This suction cup lifts painted panels of up to 4 kg and is screwed to the gripper through a brass fitting that is already designed.

All depths are from the fitting's top face:
- hexagon, 18 mm across flats, down to 6.5 mm; the upper 4.5 mm stays free for a spanner
- round shank of 17.5 mm, down to its foot at 16 mm
- two grooves 2 mm wide, 15 mm in diameter, starting at 7.5 and 11.5 mm
- G1/4 thread right through, countersunk to 13.6 mm at the foot.

The cup may not come off the fitting or turn on it. The thread must stay clean. Vacuum is 80 kPa, the safety factor 2, and panels vary in height by 12 mm. Light panels must not block the air. The clear spot is 60 mm across, and panel to top face may be 50 mm. 20,000 a year.

I injection mould the cup in soft TPE straight round the primed fitting. The TPE fills both grooves against pulling and surrounds 2 mm of the hexagon against turning. At the cup's full hold of 90 N, the two groove flanks, 128 mm² together, see 0.7 N/mm².

Below the foot the opening is 15 mm, wider than the countersink. That leaves a ring of bare brass 0.7 mm wide for the mould's core to shut on, so the thread stays clean.

Lifting 4 kg with its factor takes 78 N. With 0.72 of the diameter sealed, that needs a 49 mm lip; it is 52.5 mm. One bellows fold gives an expected 16 mm of stroke, and the cup stands 40.5 mm high with its fitting.

The neck can just slip down through the 30 mm waist, so eight round bumps, 3.5 mm high, hang from the roof. They hold it off a light panel and let air pass between them.

The model, in CadQuery:

```python
"""Cup 52."""

import math
import cadquery as cq

# Sizes of the cup: diameters, and heights above the lip plane.
lip = 52.5
fold = 50
fold_z = 16
neck = 25
shoulder_z = 25.5  # where the blend from the upper cone ends and the neck begins
height = 36
edge = 1.8  # radius round the top of the neck
bore = 15
neck_length = 14.5  # from the top down to the roof of the bellows
roof = 25  # flat round the bore
waist = 30  # inside
waist_z = 7.5
wall = 2.1  # returning wall
cone_wall = 2.4  # upper cone at the fold
bend = 0.8  # inside radius of fold and waist, and half that of the shoulder
rim = 1.8  # height of the lip's edge
land = 0.8  # flat on which the lip stands

BUMPS, BUMP, BUMP_HEIGHT, BUMP_EDGE = 8, 4.5, 3.5, 2  # round stops under the roof, which keep the air way open when vacuum draws the neck down through the waist
BUMP_LAND = 0.3  # between the bumps and the opening in the roof: so close that its rim can't tip onto the work

# Sizes of the brass insert: diameters, and depths below its top face.
flats = 18
proud = 4.5  # how far it stands out of the TPE
hexagon = 6.5  # its length; below it the insert is round
shank = 17.5
length = 16
groove = 15
groove_width = 2
groove_depths = (7.5, 11.5)  # to the upper flank of each groove
FOOT_CHAMFER = 0.3


def tangent(a, b):
    """Ends of the straight wall between two bends (r, z, radius); the radius is negative where the outline turns right."""
    slope = math.atan2(b[1] - a[1], b[0] - a[0]) - math.asin((b[2] - a[2]) / math.dist(a[:2], b[:2]))
    return [cq.Vector(r + radius * math.sin(slope), z - radius * math.cos(slope)) for r, z, radius in (a, b)]


def half_section(*bends):
    """A half section in the XZ plane: straight walls that run round bends (r, z, radius); radius 0 is a corner."""
    section = cq.Workplane("XZ").moveTo(*bends[0][:2])
    for a, b in zip(bends, bends[1:] + bends[:1]):
        start, end = tangent(a, b)
        if a[2]:
            section = section.tangentArcPoint((start.x, start.y), relative=False)
        section = section.lineTo(end.x, end.y)
    return section.close()


# Waist, fold and shoulder as the outside has them.
outer = bend + wall
waist_bend = (waist / 2 + outer, waist_z, -bend)
fold_bend = (fold / 2 - outer, fold_z, outer)
shoulder_bend = (neck / 2 + 2 * bend, shoulder_z, -2 * bend)

# Lip, waist, fold, upper cone and neck, solid to the axis.
top_edge = (neck / 2 - edge, height - edge, edge)
outside = half_section(
    (0, 0, 0), (lip / 2, 0, 0), (lip / 2, rim, 0),
    waist_bend, fold_bend, shoulder_bend, top_edge, (0, height, 0),
).revolve(360, (0, 0, 0), (0, 1, 0))

# The room inside the bellows, from the lip up to the roof.
returning, cone = [
    (end - start).normalized()
    for start, end in (tangent(waist_bend, fold_bend), tangent(fold_bend, shoulder_bend))
]
crease = cq.Vector(*fold_bend[:2]) - returning * ((cone_wall - wall) / returning.cross(cone).z)
roof_z = height - neck_length
room = half_section(
    (0, 0, 0), (lip / 2 - land, 0, 0), (*waist_bend[:2], -outer),
    (crease.x, crease.y, bend), (roof / 2, roof_z, 0), (0, roof_z, 0),
).revolve(360, (0, 0, 0), (0, 1, 0))

# A ring of round studs that hang round the opening in the roof.
supports = (
    cq.Workplane("XY", origin=(0, 0, roof_z - BUMP_HEIGHT))
    .polarArray(bore / 2 + BUMP_LAND + BUMP / 2, 180 / BUMPS, 360, BUMPS)
    .circle(BUMP / 2)
    .extrude(2 * BUMP_HEIGHT)
    .faces("<Z")
    .edges()
    .fillet(BUMP_EDGE)
)

# A hexagon head below z = 0, with a round shank and anchor grooves where it is buried.
insert_outside = (
    cq.Workplane("XY", origin=(0, 0, -hexagon))
    .circle(shank / 2)
    .extrude(hexagon - length)
    .edges("<Z")
    .chamfer(FOOT_CHAMFER)
    .union(cq.Workplane("XY").polygon(6, flats / math.cos(math.pi / 6)).extrude(-hexagon))
)
for depth in groove_depths:
    insert_outside = insert_outside.cut(
        cq.Workplane("XY", origin=(0, 0, -depth)).circle(shank).circle(groove / 2).extrude(-groove_width)
    )

# The origin lies on top of the neck, which the brass holds while the TPE shrinks.
result = (
    outside.cut(room.cut(supports))
    .translate((0, 0, -height))
    .cut(insert_outside.translate((0, 0, proud)))
    .faces(">Z")
    .workplane(origin=(0, 0, 0))
    .hole(bore)
)
```
